The output of a robot's hub drive: it carries three planet gears at its inner end and holds the wheel at its outer end. Distances run outward from the inner face of the bearing's inner ring.

- Bearing: one crossed roller bearing, bore 30 mm, 5 mm wide, inner ring 35 mm outside. Its inner ring is clamped between this part and the wheel's hub.
- Planet pins: three on a 21 mm circle, with 4.52 mm seats to press in. Their 5.5 mm heads stand outward and drive the hub. The planets turn from -2.1 mm inward.
- Hub: bore 8 mm, from 5 to 22.5 mm, held by three M3 screws on an 18 mm circle, midway between the pins.
- Wheel: bore 8 mm, up to 27 mm, then a 1.6 mm washer and an M6 lock nut up to 8 mm high, pulling up to 2 kN.
- The end must stay inside the tyre's side, at 40.5 mm.
- Torque: 4.7 N m peak. Mud and water reach the outer end. 80 a year.

Carrier and axle could be two pieces, but the joint would need room and could run out. I turn them as one from 42CrMo4 and zinc plate it against the wet.

The flange has a 30 mm bearing seat and a 34 mm shoulder, 2 mm thick, which stops just short of the planets. The seat ends 0.15 mm inside the bearing's face, so the hub presses on the ring and not on the flange. The flange takes three 4.5 mm holes for the pins and three M3 threads between them, made in one set-up so that hub and pins agree.

The hub takes the torque from the pins' heads, so the stub only centres hub and wheel and pulls them in. It is 7.96 mm, to slip into the 8 mm bores. Beyond it the M6 thread runs to 38 mm, past the nut. A 4.6 mm relief behind the thread is the weakest section: 2 kN on 16.6 mm2 is 120 MPa.

The model, in CadQuery:

```python
"""Axle. Its flange is the planet carrier and the bearing's seat; M6 at the tip.
z runs outward, and the inner face of the bearing's inner ring lies at z = -6.5: add 6.5 to z for the distances in the brief."""

import cadquery as cq

LEAD_IN = 0.3

PLANET_TEETH = 30
ROLLER_BORE = 30
MODULE = 0.5
SUN_TEETH = 12
FIT = 0.04
ORBIT = MODULE * (SUN_TEETH + PLANET_TEETH) / 2
Z_RING = -8.5
PLANET_ANGLES = (30, 150, 270)
PIN_SEAT_D = 4.5
ROLLER_W = 5
ROLLER_LIP = 1.5
ROLLER_SHOULDER = 2
ROLLER_RELIEF = 0.15
Z_CARRIER, Z_ROLLER = -ROLLER_LIP - ROLLER_RELIEF, -ROLLER_LIP - ROLLER_W
SHOULDER_D = ROLLER_BORE + 2 * ROLLER_SHOULDER
AXLE_END_D = 8
AXLE_SCREW_R = 9
AXLE_SCREW_ANGLES = (90, 210, 330)
Z_NUT = 20.5
Z_TIP = 31.5


def axle_section():
    """(radius, z) corners of the turned section."""
    end, relief = (AXLE_END_D - FIT) / 2, Z_NUT - 0.5
    seat, shoulder = ROLLER_BORE / 2, SHOULDER_D / 2
    return [
        (0, Z_TIP),
        (3 - 0.7, Z_TIP),
        (3, Z_TIP - 0.7),
        (3, relief + 2),
        (2.3, relief + 2),
        (2.3, relief),
        (end - LEAD_IN, relief),
        (end, relief - LEAD_IN),
        (end, Z_CARRIER),
        (seat - LEAD_IN, Z_CARRIER),
        (seat, Z_CARRIER - LEAD_IN),
        (seat, Z_ROLLER),
        (shoulder, Z_ROLLER),
        (shoulder, Z_RING),
        (0, Z_RING),
    ]


result = (
    cq.Workplane("XZ")
    .polyline(axle_section())
    .close()
    .revolve(360, (0, 0, 0), (0, 1, 0))
    .copyWorkplane(cq.Workplane("XY", origin=(0, 0, Z_CARRIER)))
    .polarArray(ORBIT, PLANET_ANGLES[0], 360, len(PLANET_ANGLES))
    .hole(PIN_SEAT_D)
    .polarArray(AXLE_SCREW_R, AXLE_SCREW_ANGLES[0], 360, len(AXLE_SCREW_ANGLES))
    .hole(3)  # M3
)
```
